Rear half of a toy football, 110 mm across, white and in full view. Datum: the ball's centre; y backwards, z up; mm.

- Front half meets it at y 0. Screws 2 x 20, driven from behind, clamp both halves on an inner frame at x ±31.8, z 14 and -19.8. The frame's sleeves end at y -18; the front half's thread starts at y -30.6.
- The frame reaches y 24, with 3 behind it for wires. From y 22.4 on it has a saddle at each screw, bored 7.8 and open outwards, that holds this half in place.
- Three AAA cells along x round z -8, with contacts 48.6 long, under a door with an M2 screw at (30.5, -8).
- Speaker 28 x 5 at z 26; slide switch 8.6 x 4.4 at (-21.5, 19.5); two 3 mm infrared parts at (21.5, 16) and (21.5, 22.5).
- Side flaps, radius 33.7, their rims ending at x ±41. Each swings on an arm 4.2 wide at y 0, hinged inside the ball at x ±35, z 35.5.
- A base 63.6 wide enters from below.
- A hinged crest closes the top. Shut, its tail is 19.4 wide, ends at y 6 and rests on this half, also under a hand's press.
- 110 N on top; courier drops.
- 100,000 a year.

One ABS moulding carries everything at the back. The wall is 1.8 mm, and all features draw along y except three seams on each side: the two that run across from the crown's corner, and the low one beside the base. There the groove's flank is steeper than the ball's slope, so it hooks up to 0.14 mm behind the skin and would scuff it as the mould opens. Before the mould is cut, the seams of both halves must become 0.15 mm deep instead of 0.3; at the same width they then draw with about 1°.

The screws have to reach the front half, yet their heads must not show. Four tubes run from the skin right through to y -18 and stand on the frame's sleeves. There they are 6.8 mm outside and 4.6 mm inside; 0.6° of draft widens them to 7.7 mm outside at y 24, so they lie in the 7.8 mm saddles with 0.1 mm of play. The heads sit on a 1.6 mm floor at their ends. One set of screws then clamps both halves, and the ball's front has no screw holes.

The cell bay's floor is at y 28.9 and 1.5 mm thick, which leaves 3.4 mm for wires. Low ribs part the cells. A 6 mm boss holds a brass insert for the door's screw.

The speaker seats on a ring behind seven slots 1.8 mm wide. Where this ring meets the skin, two thirds of the skin, 1.2 mm, is the most it should have. Its bore is 26.4 mm and both its faces have 0.6° of draft, so it is 0.8 mm thick at the speaker and 0.9 to 1.2 mm at the skin. With a bore of 25 mm and 1° of draft it would be 1.6 to 2.2 mm thick there, and would show outside as a sink mark. The switch lies in a sunk panel, so its lever ends about flush with the ball. Each flap has a round recess with a rim of 35.6 mm radius.

The model, in CadQuery, which still lacks the change to the seams:

```python
"""Rear shell."""

from math import atan2, cos, degrees, radians, sin, sqrt, tan
import cadquery as cq

DRAFT = 1
LONG_DRAFT = 0.6  # on deep walls and on faces that guide
RIB = 1.3
PLATE = 1.6
PILOT_D = 1.6
CLEAR_D = 2.2
BOSS_D = 4.2
SPEAKER_D = 28  # outside diameter
BALL_R = 55
WALL = 1.8
ROOM_R = BALL_R - WALL
SEAM_W, SEAM_DEEP = 1.3, 0.3  # moulded seams between the ball's panels
BROW, TEMPLE, CROWN, CHEEK = (11.1, 36.3), (21.1, 17.5), (29, 45.2), (21.7, -19.7)  # panel corners, x and z
SEAMS = [(BROW, (11.3, 46)), (BROW, TEMPLE), (TEMPLE, (43, 17.8)), (TEMPLE, (19, 14)), (CROWN, (11, 48.4)), (CROWN, (42.5, 27)),
         (CROWN, (29.4, 46.48)), (CHEEK, (15, -9)), (CHEEK, (43, -19.3)), (CHEEK, (11.5, -37)), ((43, -26.5), (31, -42.6))]
MOUTH_R, MOUTH_RUN = 32.4, 9.7  # the opening for the bottom cap: end radius, and half its straight length
SEAT_X, SEAT_R, SEAT_RIM_X, SEAT_RIM_R = 39.3, 32.4, 42.05, 35.6  # flap seats
ARM_SLOT = [(2.8, 15.2), (2.9, 28), (11, 31.5)]  # y and z of the window for a flap's arm
SCALLOP_TOP = 37.5
SCALLOP_LEAN, SCALLOP_BEVEL = 30, [(51.8, 11.5), (53.3, 13.6)]  # the cone that bevels its edge: slope of the axis; distance along it, and radius
LAMP_D = 3
LAMP_FLANGE_T = 1
LAMP_H = 5.16
CELL_PITCH = 10.9
BAY_Z, BAY_X, BAY_HALF, BAY_FLOOR = -8, 24.3, 16.4, 28.9
DOOR_X, DOOR_HALF, DOOR_T, DOOR_GAP = 27, 18.2, 1.6, 0.2
DOOR_SCREW, DOOR_SEAT = (30.5, BAY_Z), 41.5
TONGUE_W, TONGUE_L = 8, 2.5
DOOR_SCREW_L = 8
DOOR_NECK_L = 4.8
INSERT_D, INSERT_L, INSERT_Y = 3, 3, DOOR_SEAT - DOOR_NECK_L
RIBBON_W = 8
RIBBON_T = 0.15
STRIP = 0.3
TAIL_W = 3.2
BAY_FLOOR_T = 1.5
SPEAKER_Z = 26
SPEAKER_Y = 32.5
VENT_W, VENT_PITCH, VENTS, VENT_R = 1.8, 3.3, 7, 11.5
CLAMP_SCREWS = [(-18.2, 30), (18.2, 30)]
REAR_IR = [((21.5, 16), 42), ((21.5, 22.5), 39.5)]  # emitter and receiver: x and z, y of the seat
SWITCH_AT, SWITCH_FACE = (-21.5, 19.5), 41.5
SWITCH_L = 8.6
SWITCH_W = 4.4
SWITCH_H = 4.5
SWITCH_TRAVEL = 2
FLAP_HINGE = (35, 35.5)  # x and z
CREST_LEAN = 18
CREST_NOSE, CREST_HALF, CREST_TAIL, CREST_TAIL_HALF = -20.2, 12.3, 22.4, 9.7
CREST_WALL, CREST_GAP, CREST_NOSE_GAP = 1.4, 0.45, 3
CREST_LEDGE_W = 10
CREST_LEDGE_Y = 4.2
EAR_X = 31.8
EAR_Z = (14, -19.8)
EAR_D = 6.6
TUBE_BORE = 4.6
TUBE_D = 6.8
TUBE_END = -18
TUBE_STEP = 3.2
TUBE_RUN = 2.8

EARS = [(i * EAR_X, z) for i in (-1, 1) for z in EAR_Z]
CELL_Z = [BAY_Z + k * CELL_PITCH for k in (-1, 0, 1)]


def drafted(draw, places, start, end, taper):
    """Outlines at places in x and z, drawn along y; they narrow from start to end by the taper, and widen if that is negative."""
    grow = -abs(end - start) * tan(radians(taper))
    solids = []
    for x, z in places:
        first = cq.Workplane("XZ", origin=(x, start, z))
        last = cq.Workplane("XZ", origin=(x, end, z))
        if taper:
            solids.append(cq.Solid.makeLoft([draw(first, 0).val(), draw(last, grow).val()], True))
        else:
            solids.append(draw(first, 0).extrude(start - end).solids().val())
    return cq.Workplane(obj=cq.Compound.makeCompound(solids))


def discs(d, places, start, end, taper=0):
    return drafted(lambda plane, grow: plane.circle(d / 2 + grow), places, start, end, taper)


def slots(length, d, places, start, end, taper=0):
    return drafted(lambda plane, grow: plane.slot2D(length + 2 * grow, d + 2 * grow), places, start, end, taper)


def blocks(w, h, places, start, end, taper=0, r=0):
    def draw(plane, grow):
        if r:
            return plane.rect(w - 2 * r, h - 2 * r).offset2D(r + grow)
        return plane.rect(w + 2 * grow, h + 2 * grow)

    return drafted(draw, places, start, end, taper)


def ball(r, low=-90):
    return cq.Workplane(cq.Plane((0, 0, 0), (0, 0, -1), (0, 1, 0))).sphere(r, angle1=low)


def seam(a, b):
    """A V groove along the great circle between two points of the ball."""
    a, b = cq.Vector(*a).normalized(), cq.Vector(*b).normalized()
    normal, over = a.cross(b).normalized(), 0.25
    return (
        cq.Workplane(cq.Plane((0, 0, 0), a, a.cross(normal)))
        .polyline([(BALL_R - SEAM_DEEP, 0), (BALL_R + SEAM_DEEP, SEAM_W), (BALL_R + SEAM_DEEP, -SEAM_W)])
        .close()
        .revolve(degrees(a.getAngle(b)) + 2 * over, (0, 0, 0), (0, 1, 0))
        .rotate((0, 0, 0), normal, -over)
    )


def door(grow):
    """The door's outline with the ear for its screw, through the skin."""
    x = DOOR_X - 5
    plate = blocks(2 * (DOOR_X + grow), 2 * (DOOR_HALF + grow), [(0, BAY_Z)], 30, BALL_R + 1, r=4 + grow)
    d = EAR_D + 0.4 + 2 * grow
    return plate.union(slots(DOOR_SCREW[0] - x + d, d, [((x + DOOR_SCREW[0]) / 2, BAY_Z)], 30, BALL_R + 1))


def shell_room():
    x, lean = SEAT_X - WALL, BALL_R * tan(radians(LONG_DRAFT))
    between_seats = (
        cq.Workplane("XY")
        .polyline([(-x, 0), (x, 0), (x - lean, BALL_R), (lean - x, BALL_R)])
        .close()
        .extrude(BALL_R, both=True)
    )
    return ball(ROOM_R, 0).intersect(between_seats)


def flap_seat():
    rim, lean = SEAT_RIM_X - 0.1, BALL_R * tan(radians(LONG_DRAFT))
    profile = [(SEAT_X - 1, 0), (SEAT_X - 1, SEAT_R - 1), (rim, SEAT_R + rim - SEAT_X), (SEAT_RIM_X, SEAT_RIM_R), (90, SEAT_RIM_R), (90, 0)]
    beyond = (
        cq.Workplane("XY")
        .polyline([(SEAT_X - lean, -BALL_R), (91, -BALL_R), (91, BALL_R), (SEAT_X + lean, BALL_R)])
        .close()
        .extrude(BALL_R, both=True)
    )
    return cq.Workplane("XY").polyline([(x, -r) for x, r in profile]).close().revolve(360, (0, 0, 0), (1, 0, 0)).intersect(beyond)


def arm_window():
    (y0, z0), (y1, z1), (y2, z2) = ARM_SLOT
    return (
        cq.Workplane("YZ", origin=(FLAP_HINGE[0], 0, 0))
        .moveTo(y0, z0)
        .lineTo(y1, z1)
        .lineTo(y2, z2)
        .threePointArc((0, SCALLOP_TOP), (-y2, z2))
        .lineTo(-y1, z1)
        .lineTo(-y0, z0)
        .close()
        .extrude(90 - FLAP_HINGE[0])
    )


def window_bevel():
    (near, r0), (far, r1) = SCALLOP_BEVEL
    z = ARM_SLOT[1][1]
    return (
        cq.Workplane("XY")
        .polyline([(near, 0), (near, -r0), (2 * far - near, -(2 * r1 - r0)), (2 * far - near, 0)])
        .close()
        .revolve(360, (0, 0, 0), (1, 0, 0))
        .rotate((0, 0, 0), (0, 1, 0), -SCALLOP_LEAN)
        .intersect(cq.Workplane("XY", origin=(0, 0, z)).box(90, 40, 60 - z, centered=(False, True, False)))
    )


def mouth():
    """The opening for the bottom cap."""
    return (
        cq.Workplane("XY", origin=(0, 0, -25))
        .moveTo(-MOUTH_R, MOUTH_RUN)
        .threePointArc((0, MOUTH_RUN + MOUTH_R), (MOUTH_R, MOUTH_RUN))
        .lineTo(MOUTH_R + 0.15, 0)
        .lineTo(MOUTH_R, -MOUTH_RUN)
        .threePointArc((0, -MOUTH_RUN - MOUTH_R), (-MOUTH_R, -MOUTH_RUN))
        .lineTo(-MOUTH_R - 0.15, 0)
        .close()
        .extrude(-65)
    )


def crest_opening():
    half, widest = CREST_HALF + CREST_GAP, CREST_NOSE + CREST_HALF
    tail_half, tail = CREST_TAIL_HALF + CREST_GAP, CREST_TAIL + CREST_GAP
    nose = widest - (CREST_NOSE_GAP - CREST_GAP)
    # the sides are arcs that start along y where the crest is widest
    dx, dy = half - tail_half, tail - widest
    radius = (dx ** 2 + dy ** 2) / (2 * dx)
    turn = atan2(dy, radius - dx) / 2
    side_x, side_y = half - radius * (1 - cos(turn)), widest + radius * sin(turn)
    return (
        cq.Workplane("XY", origin=(0, 0, 42))
        .moveTo(-half, nose)
        .threePointArc((0, nose - half), (half, nose))
        .lineTo(half, widest)
        .threePointArc((side_x, side_y), (tail_half, tail))
        .lineTo(-tail_half, tail)
        .threePointArc((-side_x, side_y), (-half, widest))
        .close()
        .extrude(28)
        .edges("|Z")
        .edges(">Y")
        .fillet(2 + CREST_GAP)
        .rotate((0, 0, 0), (1, 0, 0), CREST_LEAN)
    )


def half_shell():
    """What the front and the rear shell have in common."""
    def on_ball(i, point):
        return i * point[0], sqrt(BALL_R ** 2 - point[0] ** 2 - point[1] ** 2), point[1]

    grooves = [seam(on_ball(i, a), on_ball(i, b)).val() for i in (-1, 1) for a, b in SEAMS]
    grooves.append(seam(on_ball(-1, BROW), on_ball(1, BROW)).val())
    shell = ball(BALL_R, 0).cut(cq.Workplane("XY").newObject(grooves)).cut(shell_room())
    for cutout in (flap_seat(), arm_window(), window_bevel()):
        shell = shell.cut(cutout).cut(cutout.mirror("YZ"))
    return shell.cut(mouth()).cut(crest_opening())


def bay(grow, start):
    return blocks(2 * (BAY_X + grow), 2 * (BAY_HALF + grow), [(0, BAY_Z)], start, BALL_R + 1, -LONG_DRAFT, 0.5 + grow)


def switch_block(grow, start, end):
    return blocks(SWITCH_W + 2 * grow, SWITCH_L + 2 * grow, [SWITCH_AT], start, end, -DRAFT)


def tube_slots(d, run, start):
    places = [(i * (EAR_X + run / 2), z) for i in (-1, 1) for z in EAR_Z]
    return slots(run + d, d, places, start, BALL_R, -LONG_DRAFT)


def make_rear_shell():
    wall, ledge = ball(ROOM_R + 0.6), BALL_R - DOOR_T
    shell = half_shell()

    # the ledge that takes a hand's press on the shut crest
    tail_z = sqrt((BALL_R - CREST_WALL) ** 2 - CREST_TAIL ** 2 - (CREST_LEDGE_W / 2) ** 2)
    top = CREST_TAIL * sin(radians(CREST_LEAN)) + tail_z * cos(radians(CREST_LEAN))
    shell = shell.union(blocks(CREST_LEDGE_W, 1.7, [(0, top - 0.75)], 16, CREST_LEDGE_Y, LONG_DRAFT).intersect(wall))

    # cell bay and the ledge of its door
    shell = shell.union(door(1.7).intersect(wall).cut(ball(ledge - 1.5)))
    shell = shell.union(bay(PLATE, BAY_FLOOR - BAY_FLOOR_T).intersect(wall))
    shell = shell.union(discs(2 * INSERT_D, [DOOR_SCREW], DOOR_SEAT - DOOR_SCREW_L - 2, BALL_R, -DRAFT).intersect(wall))
    shell = shell.union(discs(EAR_D + 2.4, [DOOR_SCREW], DOOR_SEAT - 3, BALL_R, -DRAFT).intersect(wall))
    shell = shell.cut(bay(0, BAY_FLOOR))
    shell = shell.cut(door(DOOR_GAP).cut(ball(ledge)))
    shell = shell.cut(discs(EAR_D + 0.1, [DOOR_SCREW], DOOR_SEAT - 1.5, BALL_R, -DRAFT))
    shell = shell.cut(discs(INSERT_D + 0.4, [DOOR_SCREW], INSERT_Y, DOOR_SEAT, -DRAFT))
    shell = shell.cut(discs(INSERT_D, [DOOR_SCREW], INSERT_Y, INSERT_Y - INSERT_L))
    shell = shell.cut(discs(CLEAR_D, [DOOR_SCREW], INSERT_Y, DOOR_SEAT - DOOR_SCREW_L - 0.8))
    shell = shell.cut(blocks(2 * TONGUE_L + 0.8, TONGUE_W + 0.6, [(-DOOR_X, BAY_Z)], 41, BALL_R).intersect(ball(ledge)))
    ribs = [(i * 12.5, BAY_Z + k * CELL_PITCH / 2) for i in (-1, 1) for k in (-1, 1)]
    shell = shell.union(blocks(15, RIB, ribs, BAY_FLOOR, BAY_FLOOR + 2.5, DRAFT))
    shell = shell.cut(blocks(RIBBON_W + 1, 2 * BAY_HALF, [(0, BAY_Z)], BAY_FLOOR, BAY_FLOOR - RIBBON_T))
    tails = [(i * (BAY_X - STRIP / 2 - 0.05), z) for i in (-1, 1) for z in CELL_Z]
    shell = shell.cut(blocks(STRIP + 0.1, TAIL_W + 0.15, tails, BAY_FLOOR - 2, BAY_FLOOR))

    # speaker chamber and vents; where the chamber's ring meets the skin it is at most two thirds as thick, against sink marks
    speaker = [(0, SPEAKER_Z)]
    shell = shell.union(discs(SPEAKER_D, speaker, SPEAKER_Y, BALL_R, -LONG_DRAFT).intersect(wall).cut(door(DOOR_GAP + 0.3)))
    shell = shell.cut(discs(SPEAKER_D - 1.6, speaker, SPEAKER_Y, BALL_R, LONG_DRAFT).intersect(ball(ROOM_R)))
    for k in range(VENTS):
        z = (k - (VENTS - 1) / 2) * VENT_PITCH
        reach = sqrt(VENT_R ** 2 - z ** 2) - VENT_W
        shell = shell.cut(slots(2 * reach + VENT_W, VENT_W, [(0, SPEAKER_Z + z)], SPEAKER_Y + 1, BALL_R))
    shell = shell.union(discs(BOSS_D, CLAMP_SCREWS, SPEAKER_Y, BALL_R, -DRAFT).intersect(wall))
    shell = shell.cut(discs(PILOT_D + 0.1, CLAMP_SCREWS, SPEAKER_Y, SPEAKER_Y + 7, LONG_DRAFT))

    # power switch, in a sunk panel
    shell = shell.union(switch_block(RIB + 1.2, SWITCH_FACE, BALL_R).intersect(wall))
    shell = shell.union(switch_block(RIB, SWITCH_FACE - SWITCH_H + 0.8, BALL_R).intersect(wall))
    shell = shell.cut(blocks(SWITCH_W + 0.06, SWITCH_L + 0.06, [SWITCH_AT], SWITCH_FACE, SWITCH_FACE - SWITCH_H, -LONG_DRAFT))
    shell = shell.cut(blocks(SWITCH_W + 2.6, SWITCH_L + 2, [SWITCH_AT], SWITCH_FACE + 1.2, BALL_R, -DRAFT, 2.5))
    shell = shell.cut(blocks(2.5, 3 + SWITCH_TRAVEL, [SWITCH_AT], SWITCH_FACE - 1, BALL_R))

    # tubes for 3 mm infrared parts, whose flanges sit at seat
    port_d = LAMP_D + 0.05
    for at, seat in REAR_IR:
        shell = shell.union(discs(port_d + 2, [at], seat, BALL_R, -DRAFT).intersect(wall))
        shell = shell.cut(discs(LAMP_D + 0.14, [at], seat, seat + LAMP_H - LAMP_FLANGE_T - 0.1, LONG_DRAFT))
        shell = shell.cut(discs(port_d, [at], seat + 3, BALL_R))

    # tubes of the four screws that draw both shells onto the inner frame; beside a flap's seat each widens into that wall
    shell = shell.union(discs(TUBE_D, EARS, TUBE_END, BALL_R, -LONG_DRAFT).intersect(wall))
    beside_seats = wall.intersect(blocks(2 * SEAT_X - WALL - 0.6, 80, [(0, 0)], TUBE_STEP, BALL_R))
    shell = shell.union(tube_slots(TUBE_D, 2 * TUBE_RUN, TUBE_END).intersect(beside_seats))
    shell = shell.cut(discs(TUBE_BORE, EARS, TUBE_END + PLATE, BALL_R, -LONG_DRAFT))
    above_step = blocks(90, 90, [(0, 0)], TUBE_STEP + PLATE, BALL_R)
    shell = shell.cut(tube_slots(TUBE_BORE, TUBE_RUN, TUBE_END + PLATE).intersect(above_step))
    return shell.cut(discs(CLEAR_D, EARS, TUBE_END, TUBE_END + PLATE))


result = make_rear_shell()
```
